This is the body of a hand-worked arbor press's foot, light enough to carry; we need 1,500 a year. Measure from the press's front edge, on its centre line at bench level. The ram comes down 36 mm back with 9.81 kN. A round anvil, 116 mm across, turns on an 8 mm pin 70 mm back, with its underside 51.5 mm above the bench. The 25 mm square ram and shafts up to 25 mm thick pass down ahead of that pin; shafts slide in from the front, between stiffening walls that start 20 mm from the centre line and close in at 4.5° each. A column is welded on top from 133 to 254 mm back, with a front flange 96 mm wide. Plates 9.5 mm thick close both ends. Two M14 bench bolts stand 58 mm apart, 191 mm back, and the bench ends 70 mm right of the centre line.

The foot has to stand 52 mm high, carry a column and stay light, so I bend an upturned channel from 4.76 mm S235 sheet. The skirts give depth against bending, and the inside radius is 5 mm. At 132 mm wide it stays inside the bench's end.

The slot is open at the front, 40 mm wide there and 46 mm long. It narrows with the stiffening walls to about 33 mm before its rounded end, which still passes the ram and leaves about 10 mm of deck before the pin's hole. That hole is 8.5 mm, so the pin turns freely.

Between the bends the top is flat for only 112 mm, less than the anvil. A round seat of 117 mm, faced 0.5 mm deep after welding, cuts below the start of both bends and also removes weld distortion. The bench holes are 16 mm and clear of the bends.

The part in FreeCAD (millimetres):

```python
"""Base."""

import math

import FreeCAD as App
import Part
from FreeCAD import Vector

SHEET = 4.76
PLATE = 9.53
BASE_L, BASE_W, BASE_H = 268, 132, 52
BEND_R = 5  # the tightest bend that this sheet takes
SHOULDER_R = BEND_R + SHEET
SKIRT_H = BASE_H - SHEET
SLOT_W, SLOT_L, SLOT_END_R = 40, 46, 15
WALL_SPLAY = 4.5
BENCH_X, BENCH_PITCH, BENCH_D = 191, 58, 16  # clear ISO 4014 M14 bench bolts, or M12 on ISO 7093 washers
ANVIL_D = 116
ANVIL_X = 70
FACING_D, FACING = ANVIL_D + 1, 0.5  # the anvil's seat is faced after welding
PIN_HOLE = 8.5  # its plain half turns loosely in the base


def arch(width, height, radius):
    """Section of the base: a rectangle with round shoulders."""
    y = width / 2
    mid = radius * (1 - math.sqrt(0.5))
    a = Vector(PLATE, -y, 0)
    b = Vector(PLATE, -y, height - radius)
    c = Vector(PLATE, -y + radius, height)
    d = Vector(PLATE, y - radius, height)
    e = Vector(PLATE, y, height - radius)
    f = Vector(PLATE, y, 0)
    section = [
        Part.LineSegment(a, b),
        Part.Arc(b, Vector(PLATE, -y + mid, height - mid), c),
        Part.LineSegment(c, d),
        Part.Arc(d, Vector(PLATE, y - mid, height - mid), e),
        Part.LineSegment(e, f),
        Part.LineSegment(f, a),
    ]
    return Part.Face(Part.Wire([s.toShape() for s in section]))


def channel():
    """The base as it is bent; the origin lies on the bench under the front edge."""
    along = Vector(BASE_L - 2 * PLATE, 0, 0)
    bent = arch(BASE_W, BASE_H, SHOULDER_R).extrude(along)
    bent = bent.cut(arch(BASE_W - 2 * SHEET, SKIRT_H, BEND_R).extrude(along))

    slot_end = PLATE + SLOT_L
    end_y = SLOT_W / 2 - SLOT_L * math.tan(math.radians(WALL_SPLAY))
    outline = Part.makePolygon([
        Vector(PLATE, -SLOT_W / 2, 0),
        Vector(slot_end, -end_y, 0),
        Vector(slot_end, end_y, 0),
        Vector(PLATE, SLOT_W / 2, 0),
        Vector(PLATE, -SLOT_W / 2, 0),
    ])
    slot = Part.Face(outline).extrude(Vector(0, 0, BASE_H))
    corners = [e for e in slot.Edges
               if e.BoundBox.ZLength > 1 and abs(e.CenterOfMass.x - slot_end) < 0.01]
    cuts = [slot.makeFillet(SLOT_END_R, corners)]
    for y in (-BENCH_PITCH / 2, BENCH_PITCH / 2):
        cuts.append(Part.makeCylinder(BENCH_D / 2, BASE_H, Vector(BENCH_X, y, 0)))
    cuts.append(Part.makeCylinder(PIN_HOLE / 2, BASE_H, Vector(ANVIL_X, 0, 0)))
    return bent.cut(cuts)


facing = Part.makeCylinder(FACING_D / 2, FACING, Vector(ANVIL_X, 0, BASE_H), Vector(0, 0, -1))
base = channel().cut(facing)

result = base
Part.show(result)
```
